A 25 kg electronics chassis hangs from the dome that closes a pressure hull. Your part joins the two and carries the power electronics. It enters through a 239 mm bore.

Datum: the hull's axis, x across, z up. The dome's dry rim, 217 to 237 mm across, has M4 threads at radius 112 mm, from 45° in steps of 90°. From forward come two beams with M4 threads at x ±90.5, z ±6 mm, and two rods with M5 threads at x ±80, z −62 mm. On the dome's side sit six motor drivers at x ±39, z −44, 0 and 44 mm (M3, 15 mm above and below), a converter at the centre (M3, 22 mm above and below) and two capacitors at x ±80, z −30 mm (one M3 each). Drivers and converter run warm and are plugged in from forward. Cables pass at x ±59 mm, the charging lead at x 0, z 63 mm, and a hand tool must reach the dome's fittings above and below the centre.

Everything here is a hole in one plane, so it's a laser-cut disc with its screw holes jig-drilled. The warm modules choose the metal: 5052 aluminium conducts heat several times better than stainless steel and presses on the dome's rim, which the sea cools.

The disc is 236 mm across, 1.5 mm clear all round in the bore, and 6 mm thick. If the vehicle hangs bow-down, the chassis pulls 25 × 9.81 = 245 N, about 61 N on each dome screw.

Behind each driver and the converter an 11 × 18 mm slot lets its plug in from forward, between its two screws. Two windows of 18 × 100 mm pass the cables and take rubber edging. Two more, 50 × 56 mm, lie above and below the centre for reaching the dome's fittings. The charging lead runs through the upper one, so line that with edging too. All screw holes are plain clearance holes, because every neighbour has the thread.

CAD program (build123d, mm):

```python
"""Aft plate. Drawn flat about the hull's axis: y here is the brief's z (up), and z runs forward from the face on the dome, at z = 0."""

import math
from collections import namedtuple
from build123d import *

CLEAR = {2: 2.4, 3: 3.4, 4: 4.5, 5: 5.5, 6: 6.6, 8: 9}
FOUR = range(45, 405, 90)
RACK_SCREW_R = 112
PLATE_T = 6
AFT_PLATE_R = 118
BEAM_X = 84
BEAM_W = 13
BEAM_H = 24
ROD_X = 80
ROD_Z = -62
SIDE_WINDOW = (18, 100, 6)
SIDE_WINDOW_X = 59
DRIVER_X = 39
DRIVER_ZS = (-44, 0, 44)
DRIVER_SCREW = 15
CONVERTER_SCREW = 22
CAPACITOR_AT = (80, -30)
SIDES = (1, -1)  # port, starboard


def polar(r, angle):
    return r * math.cos(math.radians(angle)), r * math.sin(math.radians(angle))


def seat(at, out):
    """Where a screw's head bears: its shank runs against out."""
    return Location(Plane(origin=at, z_dir=out))


def axial(z, points, way=1):
    return [seat((x, y, z), (0, 0, way)) for x, y in points]


def section(outer, inner=None):
    """The half section between two profiles that both run along +z."""
    inner = inner or [(0, outer[0][1]), (0, outer[-1][1])]
    with BuildSketch(Plane.XZ) as half:
        with BuildLine():
            for points in (outer, inner, [outer[0], inner[0]], [outer[-1][:2], inner[-1][:2]]):
                for a, b in zip(points, points[1:]):
                    if len(b) > 2:
                        RadiusArc(a[:2], b[:2], b[2])
                    elif math.dist(a[:2], b) > 1e-6:
                        Line(a[:2], b)
        make_face()
    return half.sketch


Holes = namedtuple("Holes", "seats d depth tap thread sink ream blind", defaults=(0, 0, 0, False, False))


def clearance(seats, m, depth):
    return Holes(seats, CLEAR[m], depth)


def drill(*sets, above=0.2):
    """Cuts sets of holes from the part that is being built. A blind one ends in the drill's point."""
    for h in sets:
        r, top = h.d / 2, max(h.d, h.tap, h.sink) / 2
        wall = [(0, -h.depth - 0.6 * r)] * h.blind + [(r, -h.depth)] * (h.blind or not h.tap)
        wall += [(r, -h.thread)] * (h.blind and h.tap > 0) + [(top, -h.thread)] * (h.tap > 0)
        wall += [(r, r - top), (top, 0)] * (h.sink > 0) + [(top, above)]
        with BuildPart(mode=Mode.PRIVATE) as cutter:
            revolve(section(wall), Axis.Z)
        with Locations(*h.seats):
            add(cutter.part, mode=Mode.SUBTRACT)


RACK_POINTS = [polar(RACK_SCREW_R, a) for a in FOUR]
BEAM_POINTS = [(s * (BEAM_X + BEAM_W / 2), z) for s in SIDES for z in (BEAM_H / 4, -BEAM_H / 4)]
ROD_POINTS = [(s * ROD_X, ROD_Z) for s in SIDES]
DRIVER_POINTS = [(s * DRIVER_X, z) for s in SIDES for z in DRIVER_ZS]
CAPACITOR_POINTS = [(s * CAPACITOR_AT[0], CAPACITOR_AT[1]) for s in SIDES]
MODULE_POINTS = [(x, z + k * DRIVER_SCREW) for x, z in DRIVER_POINTS for k in SIDES] + [(0, k * CONVERTER_SCREW) for k in SIDES] + CAPACITOR_POINTS
SIDE_WINDOWS = [(s * SIDE_WINDOW_X, 0) for s in SIDES]
AFT_PLATE_HOLES = [clearance(axial(PLATE_T, BEAM_POINTS + RACK_POINTS), 4, PLATE_T), clearance(axial(PLATE_T, ROD_POINTS), 5, PLATE_T), clearance(axial(PLATE_T, MODULE_POINTS), 3, PLATE_T)]

with BuildPart() as plate:
    with BuildSketch():
        Circle(AFT_PLATE_R)
        with Locations(*SIDE_WINDOWS):
            RectangleRounded(*SIDE_WINDOW, mode=Mode.SUBTRACT)
        with Locations((0, 68), (0, -68)):  # to reach the dome's fittings
            RectangleRounded(50, 56, 8, mode=Mode.SUBTRACT)
        with Locations(*DRIVER_POINTS, (0, 0)):  # each module's plug
            SlotOverall(18, 11, rotation=90, mode=Mode.SUBTRACT)
    extrude(amount=PLATE_T)
    drill(*AFT_PLATE_HOLES)

result = plate.part
```
